A base unit beside a horse has a 5 mm aluminium cover with a flat deck. A hoof may land on it with 3.3 kN. A support is needed under the deck, left and right, 20 a year. The two sides are mirror images, but only the right one has switches. Right side, from the column's axis:

- Free room under the deck: x 53 to 518, y -173 to 107 mm.
- Supports on the base plate can stand at (100, -146), (490, -146), (100, 93), (295, 93) and (490, 93).
- The cover's front wall carries the deck's front edge.
- Passing through: a mast of 42.4 mm at (470, 35), a hose fitting with a nut 35 mm across corners at (305, 30), and two switches with the screws of their guard, within 124 x 23 mm round (400, -88).
- The deck has holes for M5 at y = 62, x = 75, 260, 415 and 500.

The hoof load decides the thickness. The posts stand 239 mm apart in y. A strip as wide as that span sees 3,300 x 239 / 4 = 197 N m, and in 5 mm steel that makes 198 MPa against a yield of 235. The aluminium deck above takes a share, but the cut-outs weaken the plate and the two front posts stand 390 mm apart, so a load test must confirm it.

The plate is laser-cut S235, 448 x 263 mm, and stays clear of column, walls and step. The openings are 46.4 mm for the mast, 40 mm for the hose nut and 132 x 30 mm for switches and guard.

Four M5 threads go right through and hold the deck down. Since nothing is countersunk or bent, the same plate turned over fits the left side. One cutting file serves both.

CAD program (FreeCAD, mm):

```python
"""Tread plate. Turned over, it serves on the left."""

import FreeCAD as App
import Part
from FreeCAD import Vector

HOSE_X = 305
HOSE_Y = 30
FITTING_D = 25
SWITCH_Y = -88
SWITCH_HOLE = (30.2, 22.2)
HOOP_X = 400
HOOP_SPAN = 116
TREAD = ((62, 510), (-158, 105))
TREAD_T = 5
TREAD_SCREWS = [(x, 62) for x in (75, 260, 415, 500)]
MAST_X = 470
MAST_Y = 35
MAST_D = 42.4


def at_height(points, z):
    return [Vector(x, y, z) for x, y in points]


def drill(shape, places, d, depth):
    return shape.cut([Part.makeCylinder(d / 2, depth, p, Vector(0, 0, -1)) for p in places])


def rounded_box(x, y, length, width, height, radius):
    """Box centred on x, y, standing on z = 0, with rounded upright edges."""
    box = Part.makeBox(length, width, height, Vector(x - length / 2, y - width / 2, 0))
    upright = [e for e in box.Edges if e.BoundBox.ZLength > height / 2]
    return box.makeFillet(radius, upright)


(x0, x1), (y0, y1) = TREAD
plate = rounded_box((x0 + x1) / 2, (y0 + y1) / 2, x1 - x0, y1 - y0, TREAD_T, 6)
for point, d in (((MAST_X, MAST_Y), MAST_D + 4), ((HOSE_X, HOSE_Y), FITTING_D + 15)):
    plate = drill(plate, at_height([point], TREAD_T), d, TREAD_T)
plate = plate.cut(rounded_box(HOOP_X, SWITCH_Y, HOOP_SPAN + 16, SWITCH_HOLE[1] + 8, TREAD_T, 5))
plate = drill(plate, at_height(TREAD_SCREWS, TREAD_T), 5, TREAD_T)

result = plate
Part.show(result)
```
